The main beam of a vacuum plate lifter, 100 a year, hangs indoors from a lifting plate whose two feet, 20 thick, stand along the middle of its top, from 250 to 370 either side of its centre. Measured from that centre and down from the top, four carriers with openings 62 wide and 122.7 high slide on it by hand, and a 10 mm pin from above locks the inner two at 445, 525 or 605 and the outer two at 1075 or 1200, past which their floors, 70 long, may run 10; an M20 leg bolt in a 30 mm spacer tube crosses at 816, 70 down, and pipe clamps on the front at 335 and 1000 take two M6 screws each, 15.5 and 50.5 down. Each carrier weighs about 26 kg with its arm and pads and brings 2452 N of load, and the beam bears twice that load without lasting bend.

Four sliding loads on one straight member suit a hollow section: S355, 120 x 60 x 10, standing on edge, sawn to 2580 and drilled in a jig.

The worst setting puts the carriers at 605 and 1200. At the plate's foot that gives 2452 N × (235 + 830) mm / 81,800 mm³ = 32 MPa. Own weight adds (256 N × 1065 mm for the carriers + 130 N × 446 mm for the legs + 218 N × 460 mm for the beam's end) / 81,800 mm³ = 5 MPa. Twice the load then makes 69 MPa, far from the yield of 355. The feet pull on the middle of the top wall, between the side walls, which is why the wall is 10 thick.

The latch holes go through the top wall only. They are 13 for a 10 mm pin, because a carrier has 1 mm of play on each side and the pin may stand that far off centre.

An M6 thread under each end, at 1250, takes a screw whose 10 mm head stops the outer carrier's floor: 1200 + 10 + 35 + 5. Holes of 30.5 through both sides take the spacer tubes. Two 8 mm holes underneath drain the hollow once its ends are closed; the latch holes vent it.

CAD program (build123d, mm):

```python
"""Beam. The origin is its middle, 60 below the top; x runs along it and its front faces -y.
BEAM_Z, LEG_BOLT_Z and PIPE_Z are heights in the whole lifter, whose zero lies 315 under the beam's middle."""

from build123d import *

M6 = (6, 1)
DRAIN_D = 8  # lets the baths before painting run out of the hollow
BEAM_L, BEAM_W, BEAM_H, BEAM_R = 2580, 60, 120, 12
BEAM_WALL = 10  # the top wall carries the lifting plate's feet
BEAM_Z = 315
BEAM_DRAIN_X = 1275
INNER_X, OUTER_X = 445, 1200
INNER_PITCH, OUTER_PITCH = 80, 125  # of the latch holes; at each of them the suction pads under the carriers clear the lifter's parking legs by 20 or more
BEAM_HOLES = (INNER_X, INNER_X + INNER_PITCH, INNER_X + 2 * INNER_PITCH, OUTER_X - OUTER_PITCH, OUTER_X)
BEAM_HOLE_D = 13  # takes the latch pin whichever side of the beam its carrier hugs
SHOE_W = 70
OVERRUN, STOP_HEAD = 10, 10  # screw heads under the tubes end each slide past its last hole (EN 13155)
BEAM_STOP_X = OUTER_X + OVERRUN + (SHOE_W + STOP_HEAD) / 2
LEG_X = 816
LEG_BOLT_Z = 305
SPACER_HOLE = 30.5
PIPE_Z = 342
CLAMP_XS = (-1000, -335, 335, 1000)
CLAMP_SCREWS = 35


def box_section(w, h, r, wall=0, plane=Plane.XY):
    with BuildSketch(plane) as section:
        RectangleRounded(w, h, r)
        if wall:
            RectangleRounded(w - 2 * wall, h - 2 * wall, r - wall, mode=Mode.SUBTRACT)
    return section.sketch


def holes(d, places, plane=Plane.XY):
    with BuildSketch(plane) as pattern:
        with Locations(*places):
            Circle(d / 2)
    return pattern.sketch


with BuildPart() as beam:
    extrude(box_section(BEAM_W, BEAM_H, BEAM_R, BEAM_WALL, Plane.YZ), BEAM_L / 2, both=True)
    extrude(holes(BEAM_HOLE_D, [(s * x, 0) for s in (-1, 1) for x in BEAM_HOLES]), BEAM_H, mode=Mode.SUBTRACT)
    extrude(holes(M6[0], [(-BEAM_STOP_X, 0), (BEAM_STOP_X, 0)]), -BEAM_H, mode=Mode.SUBTRACT)
    tapped = [(x, PIPE_Z - BEAM_Z + s * CLAMP_SCREWS / 2) for x in CLAMP_XS for s in (-1, 1)]
    extrude(holes(M6[0], tapped, Plane.XZ), BEAM_W, mode=Mode.SUBTRACT)
    extrude(holes(SPACER_HOLE, [(s * LEG_X, LEG_BOLT_Z - BEAM_Z) for s in (-1, 1)], Plane.XZ), BEAM_W, both=True, mode=Mode.SUBTRACT)
    extrude(holes(DRAIN_D, [(-BEAM_DRAIN_X, 0), (BEAM_DRAIN_X, 0)]), -BEAM_H, mode=Mode.SUBTRACT)

result = beam.part
```
